A hydraulic cylinder moves a sliding beam. Its rod end passes its pull to the beam's end plate through this piece.

Along the rod's axis, from the plate's inner face:
- The plate is 20 mm thick with a 28 mm hole. The 35 mm rod ends against its inner face.
- A sleeve, 25 outside and 15 inside, stands in the hole and ends at 21.5 mm. It may wander 1.5 mm to any side.
- One M12 screw clamps this piece and the sleeve to the rod; the plate itself stays free.
- Pull: up to 29 kN, each time the beam moves out.
- The machine's outer face lies at 45 mm; screw and piece together must stay inside it.
- Dust and damp.
- Needed: 25 a year.

It is a thick disc that must cover the hole wherever the sleeve wanders, carry 29 kN and stay short. I laser-cut it from S355 plate, 56 mm across and 10 mm thick.

With the sleeve 1.5 mm off centre, the disc still overlaps the 28 mm hole by 12.5 mm on its narrow side. The pull bends it between the screw's head, about 27 mm across, and the middle of the bearing ring, 7.5 mm further out: 29,000 × 7.5 / (π × 27 × 10² / 6) = 154 MPa. That leaves a factor of two to yield.

The screw is countersunk, so its head ends flush at 31.5 mm and 13.5 mm remain to the machine's outer face. A cap head would take 12 of them. The cone also centres the disc on the rod.

The part in build123d (millimetres):

```python
"""Rod washer. Z = 0 is its face on the sleeve, 21.5 mm from the plate's inner face; Z points outward, to the screw's head."""

from build123d import *

ROD_WASHER_T = 10
CLEAR = {4: 4.5, 5: 5.5, 6: 6.6, 8: 9, 10: 11, 12: 13.5, 16: 17.5, 20: 22}
UP = (0, 0, 1)
RIGHT = (1, 0, 0)
FAR = (0, 1, 0)
ON_BASE = (Align.CENTER, Align.CENTER, Align.MIN)


def along(at, z, x=None):
    """The piece's Z points along z, and its X along x."""
    return Location(Plane(at, x_dir=x or (FAR if abs(z[0]) > 0.9 else RIGHT), z_dir=z))


def countersink(size, depth, out, *mouths):
    """Holes for ISO 10642 heads in the open part."""
    with Locations(*[along(mouth, out) for mouth in mouths]):
        CounterSinkHole(CLEAR[size] / 2, 1.12 * size, depth, 90)


def boss(d, length, out, *feet):
    """Round bosses on the open part."""
    with Locations(*[along(foot, out) for foot in feet]):
        Cylinder(d / 2, length, align=ON_BASE)


with BuildPart() as washer:
    boss(56, ROD_WASHER_T, UP, (0, 0, 0))
    countersink(12, ROD_WASHER_T, UP, (0, 0, ROD_WASHER_T))

result = washer.part
```
